Background: the drive wheels of a fogging robot ride on sprung carriers, and each carrier slides up and down on two upright posts.

What the post must do:
- Run in a sealed linear ball bush, bore 12.7 mm, 60.3 mm long.
- Stand between two steel plates 2.66 mm thick, 126.7 mm apart, each with a 6.6 mm hole on the post's axis, and hold the plates at that distance.
- Let the bush travel 12.8 mm. Its upper end is then 48 to 61 mm below the upper plate.
- Take a bending moment of 15 N m from the bush when the full robot leans on one tyre.
- Resist damp and traces of disinfectant.

Yearly need: 800.

Balls run directly on this post, so its skin must be hard, round and rustproof. Linear shafting is sold that way: hardened, hard-chromed and ground to g6 at 12.7 mm. I buy it and leave the skin alone; plating after machining would spoil the fit.

The lathe only cuts it to 126.7 mm, faces both ends square, chamfers them 0.5 mm so that they don't cut the bush's seals, and taps M6 in the soft core. The threads are 16 mm deep, so an M6 × 16 screw through the plate gets about 13 mm and never bottoms. The faces between the plates set their distance, with no shoulder to turn.

Bending is mild. The moment gives 15/0.1267 = 118 N at each end. With the bush at its lowest, 118 × 61 mm on a section modulus of 201 mm³ is 36 MPa.

The model, in CadQuery:

```python
"""Guide post. Linear shafting, sold hardened, hard-chromed and ground to g6 over the chrome; tapped in its soft core"""

import cadquery as cq

PLATE = 2.66
CASTER_H = 68
PAN_TOP = CASTER_H + PLATE
DECK_TOP = 200
DECK_Z = DECK_TOP - PLATE
GUIDE_D = 12.7
POST_L = DECK_Z - PAN_TOP
POST_THREAD = 16


def turned(profile):
    """A solid of revolution about z, from (radius, z) points."""
    return cq.Workplane("XZ").polyline(profile).close().revolve(360, (0, 0), (0, 1))


def post_ends(profile, length, top=True):
    """A turned post with an M6 hole in its foot and, if top, in its head."""
    hole = turned([(0, 0), (3.5, 0), (3, -0.5), (3, -POST_THREAD), (2.5, -POST_THREAD), (2.5, -POST_THREAD - 4), (0, -POST_THREAD - 5.5)])
    part = turned(profile).cut(hole.rotate((0, 0, 0), (1, 0, 0), 180))
    if top:
        part = part.cut(hole.translate((0, 0, length)))
    return part


d = GUIDE_D

r = d / 2

result = post_ends([(0, 0), (r - 0.5, 0), (r, 0.5), (r, POST_L - 0.5), (r - 0.5, POST_L), (0, POST_L)], POST_L)
```
